Please close the front of the rover's electronics box. The frame is made of case rails with a raised bead round the opening: 610 x 250 mm between the beads, and the seat lies 1.2 mm below their tops. The outside should end up flush.

Take the middle of the opening as zero, seen from outside. The frame has M3 threads at (±298, ±118), (±298, ±98), (±278, ±118), (0, ±118), (±136, ±118) and (±298, 0). A bought plug for a 60 mm hole, with a 66 mm head, goes at 200 right and 22 down.

The wall carries no equipment. It keeps out dry, fine sand and stops the frame from racking. We build two rovers a year, so two walls.

A flat cover has to fill a shallow seat and meet 20 threads. Laser-cut 5052-H32 sheet does that without tooling, and it is anodised afterwards.

- Thickness is 1.2 mm, the depth of the seat, so the face lies flush with the beads.
- The outline is 609 x 249 mm with 2 mm corners. That leaves 0.5 mm all round for the frame's tolerances.
- The 20 screw holes are 3.4 mm, so M3 screws find their threads although the rails are assembled from pieces. Screwed down on all four edges, the sheet works as a shear panel and braces the frame.
- The plug's hole is 60 mm, and the 66 mm head covers its edge by 3 mm.

There are no bends or ribs, as nothing hangs on the wall. It weighs about 0.5 kg.

The part in build123d (millimetres):

```python
"""Front wall."""

import math
from build123d import *

def grid(xs, ys):
    return [(x, y) for x in xs for y in ys]


def both(*sizes):
    """Each size to either side of the middle."""
    return sorted({s * v for v in sizes for s in (-1, 1)})


CLEAR = {3: 3.4, 4: 4.5, 5: 5.5, 6: 6.6, 8: 9}
BOX_W = 624
BOX_H = 264
PANEL_T, PANEL_INSET, PANEL_R, SCREW_INSET = 1.2, 7.5, 2, 14
CORNER_SCREW = 34
CROSS_SCREWS = both(0, 136)
LID_EDGE = BOX_W / 2 - SCREW_INSET
CAP_AT = (200, -22)
FRONT_HOLE_D = 60
DOWN = (Align.CENTER, Align.CENTER, Align.MAX)


def path(points, closed=True):
    """Corners (x, y), (x, y, radius) or (x, y, -chamfer) as a list of (x, y, turn): turn is the radius of the arc
    that ends there, positive to the left, and 0 after a straight."""
    out = []
    for k, (x, y, *size) in enumerate(points):
        if not size or not size[0] or not closed and k in (0, len(points) - 1):
            out.append((x, y, 0))
            continue
        here = Vector(x, y)
        back, on = (Vector(*points[k - 1][:2]) - here).normalized(), (Vector(*points[(k + 1) % len(points)][:2]) - here).normalized()
        reach = -size[0] if size[0] < 0 else size[0] / math.tan(math.radians(back.get_angle(on)) / 2)
        first, last = here + back * reach, here + on * reach
        out += [(first.X, first.Y, 0), (last.X, last.Y, math.copysign(size[0], on.cross(back).Z) if size[0] > 0 else 0)]
    return [p for k, p in enumerate(out) if k == 0 or math.dist(p[:2], out[k - 1][:2]) > 1e-6]


def outline(points, plane=Plane.XY):
    """A sketch through rounded or chamfered corners."""
    corners = path(points)
    with BuildSketch(plane) as sketch:
        with BuildLine():
            for a, b in zip(corners, corners[1:] + corners[:1]):
                if b[2]:
                    RadiusArc(a[:2], b[:2], -b[2])
                elif math.dist(a[:2], b[:2]) > 1e-6:
                    Line(a[:2], b[:2])
        make_face()
    return sketch.sketch


def rectangle(x0, y0, x1, y1, corner=0):
    return [(x0, y0, corner), (x1, y0, corner), (x1, y1, corner), (x0, y1, corner)]


def on(points, z, way=1):
    """Places at height z that look up (1) or down (-1)."""
    return [Location((x, y, z), (0 if way > 0 else 180, 0, 0)) for x, y in points]


def drill(places, d, depth):
    with Locations(*places):
        Cylinder(d / 2, depth, align=DOWN, mode=Mode.SUBTRACT)


def corner_screws(width, height, ends=(-1, 1)):
    """Three screws at each corner of a face of the box."""
    insets = ((SCREW_INSET, SCREW_INSET), (SCREW_INSET, CORNER_SCREW), (CORNER_SCREW, SCREW_INSET))
    return [(s * (width / 2 - a), t * (height / 2 - b)) for s in (-1, 1) for t in ends for a, b in insets]


def face(width, y0, y1):
    return rectangle(PANEL_INSET - width / 2, y0, width / 2 - PANEL_INSET, y1, PANEL_R)


WALL_EDGE = BOX_H / 2 - PANEL_INSET
WALL_ROWS = both(BOX_H / 2 - SCREW_INSET)
END_CORNER_SCREWS = corner_screws(BOX_W, BOX_H)
END_WALL_SCREWS = grid(CROSS_SCREWS, WALL_ROWS) + grid(both(LID_EDGE), [0])
FRONT_WALL = (face(BOX_W, -WALL_EDGE, WALL_EDGE), {CLEAR[3]: END_CORNER_SCREWS + END_WALL_SCREWS, FRONT_HOLE_D: [CAP_AT]})


def panel(edge, holes, thickness=PANEL_T):
    with BuildPart() as part:
        extrude(outline(edge), thickness)
        for d, points in holes.items():
            drill(on(points, thickness), d, thickness)
    return part.part


result = panel(*FRONT_WALL)
```
